Wooden parts of a camera need durable M4 threads for clamp knobs and pivot screws. Four of these pieces sit in the sides of a tilting box, 7 mm thick, with a mahogany cheek 2.5 mm outside each side. Two of the four take clamp studs that pass through a 4.6 mm slot in the cheek and squeeze it against the piece with up to 625 N, at 0.5 N m on the knob. Nothing may project inside the box, where the bellows lies. A fifth sits in a 12 mm upright, bored and counterbored to suit, and a sliding brass stay is clamped against it. The knobs are turned at every set-up, outdoors. With five in each camera, 1,000 are needed a year.

The clamp squeezes the cheek between the knob and this piece, so its face matters as much as its thread. I give it a flange 16 mm across. Beside a 4.6 mm slot that leaves 128 mm² of bearing, and 625 N gives 4.9 MPa. A 10 mm flange would give 18 MPa and crush the mahogany.

The flange is 2.4 mm thick, which leaves 0.1 mm to the cheek, so the box swings freely and the clamp hardly has to bend anything. The body is 7 mm long and ends flush with the inside of the box.

At 7.1 mm across, it is pressed into a 7 mm hole, and a knurl takes the knob's torque. The clamp force closes through the thread and flange, so it does not pull on the press fit.

Free-cutting brass suits the lathe and does not rust. Body, knurl and M4 thread are cut in one chucking, and the flange is faced afterwards.

The part in OpenSCAD (millimetres):

```openscad
// Bush. M4 bush, knurled and pressed into wood.

$fn = 96;

bush_d = 7;
bush_l = 7;
bush_flange_d = 16;
bush_flange_t = 2.4;

body = bush_d / 2 + 0.05;
flange = bush_flange_d / 2;

// A half section of (radius, z) corners, revolved.
rotate_extrude()
    polygon([
        [2, -bush_l],
        [body - 0.4, -bush_l],
        [body, 0.4 - bush_l],
        [body, 0],
        [flange, 0],
        [flange, bush_flange_t],
        [2, bush_flange_t],
    ]);
```
